Job: guide and seal a thumb screw that passes through a watertight hatch and pushes a brake's release lever.

- Hatch: 3 mm sheet with a 20.5 mm hole. Outside it lies a sealing washer, 20 x 30 mm and 1.7 mm thick when squeezed; inside, an M20 x 1.5 nut 5 mm thick.
- Thumb screw: M12, the first 24 mm under its head plain, the rest threaded. It must travel 14 mm and stop at both ends.
- A dome nut locked on the screw has its face 50 mm below the screw's head. It keeps the screw captive.
- O-ring for the plain shank: 12 x 2 mm.

It is turned by hand, a few times a year, in salt and sand. It must not seize on the stainless screw. 400 a year.

Acetal does not corrode, does not gall on stainless steel and turns cleanly, so each bush is turned from bar. A mould would hardly pay for 400 a year.

The length sets the travel. Screw head and dome nut are 50 mm apart, so a bush 36 mm long leaves 14 mm. Of this, 16 mm is an M20 x 1.5 shank: washer, sheet and nut take 9.7 mm. The other 20 mm is a 32 mm head, which covers the washer.

The M12 thread fills only the lowest 12 mm. Above it, 24 mm of 12.2 mm bore takes the screw's plain shank when it is fully in.

The O-ring groove is 4.5 mm below the top. With the screw right out, the plain shank still reaches 10 mm into the bush, so in use the ring never runs on thread. Its 15.2 mm diameter squeezes the 2 mm ring by a fifth.

The part in CadQuery (millimetres):

```python
"""Release bush. M20 x 1.5 outside and M12 inside; an O-ring seals the thumb screw's plain shank."""

import cadquery as cq

LEAD = 1
BUSH_D = 32
BUSH_H = 20
BUSH_SHANK = 16
BUSH_THREAD = 12
BUSH_BORE = 12.2
BUSH_GROOVE_D, BUSH_GROOVE_Z, BUSH_GROOVE_W = 15.2, 13, 2.5  # O-ring 12 x 2


def turned(*points):
    """A solid of revolution about Z through (diameter, z) points."""
    return (
        cq.Workplane("XZ")
        .polyline([(d / 2, z) for d, z in points])
        .close()
        .revolve(360, (0, 0), (0, 1))
    )


def ring(outside, bore, low, high):
    return turned((bore, low), (outside, low), (outside, high), (bore, high))


BUSH_OUTSIDE = [(20 - 2 * LEAD, -BUSH_SHANK), (20, LEAD - BUSH_SHANK), (20, 0), (BUSH_D, 0), (BUSH_D, BUSH_H - LEAD), (BUSH_D - 2 * LEAD, BUSH_H)]
BUSH_INSIDE = [(BUSH_BORE + LEAD, BUSH_H), (BUSH_BORE, BUSH_H - LEAD), (BUSH_BORE, BUSH_THREAD - BUSH_SHANK)]

result = turned(
    *BUSH_OUTSIDE, *BUSH_INSIDE, (12, BUSH_THREAD - BUSH_SHANK), (12, -BUSH_SHANK)
).cut(ring(BUSH_GROOVE_D, 10, BUSH_GROOVE_Z, BUSH_GROOVE_Z + BUSH_GROOVE_W))
```
